- One of two parallel rods that guide the slide of an air cylinder.
- Datum: the rear face of the slide plate, z 0; the rod runs back to negative z.
- Slide plate: steel, 10 mm thick, with a 10 H7 through hole. Tooling lies flat on its front.
- Bearings: two PTFE composite bushes, bores 12.00 to 12.06 mm. Fully out, the rear one ends at z −136 and the front one is centred at z −90.5; both must stay filled.
- Room behind: to z −155.
- Load per rod: 30 N sideways at z +60, or a bending moment of 8.4 N m from off-centre pushing.
- Wipers keep out most dust.
- Strokes of 80 mm, up to 0.8 m/s.
- 6,000 a year.

The bushes need a hard, smooth, rustproof partner, so the rod is 420 stainless steel, turned, hardened to 52 HRC and ground to 11.97 mm. The 8.4 N m moment gives 8,400 / 168 mm³ = 50 MPa. Stiffness sets the diameter more than strength does: a 10 mm rod would bend twice as far.

The running length is 137 mm. With the 0.8 mm chamfer at the tail, the full diameter reaches z −136.2 and just fills the rear bush at full stroke. The chamfer also eases the rod through wipers and bushes.

At the front a spigot, 10.03 mm in diameter, is pressed into the slide plate until the rod's shoulder meets it, which sets the rod square. The same moment makes 85 MPa there. The spigot is 9.6 mm long, so it ends 0.4 mm below the plate's front and tooling lies flat.

The part in build123d (millimetres):

```python
"""Guide rod. The shoulder that meets the yoke lies on z = 0."""

from build123d import *

UP = (Align.CENTER, Align.CENTER, Align.MIN)
DOWN = (Align.CENTER, Align.CENTER, Align.MAX)
BODY_L = 118
GUIDE_D, GUIDE_PLAY, GUIDE_CHAMFER = 12, 0.03, 0.8
GUIDE_OVERHANG = 17  # behind the body, retracted
SPIGOT_D, SPIGOT_L, SPIGOT_PRESS = 10, 9.6, 0.03  # u6, pressed into the yoke's H7 hole, fit
YOKE_GAP = 2  # to the body, retracted; it can trap a finger, so the machine guards it
GUIDE_L = GUIDE_OVERHANG + BODY_L + YOKE_GAP
ROD_CHAMFER = 0.5

with BuildPart() as rod:
    Cylinder((GUIDE_D - GUIDE_PLAY) / 2, GUIDE_L, align=DOWN)
    Cylinder((SPIGOT_D + SPIGOT_PRESS) / 2, SPIGOT_L, align=UP)
    chamfer(rod.faces().sort_by(Axis.Z)[0].edges(), GUIDE_CHAMFER)
    chamfer(rod.faces().sort_by(Axis.Z)[-1].edges(), ROD_CHAMFER)

result = rod.part
```
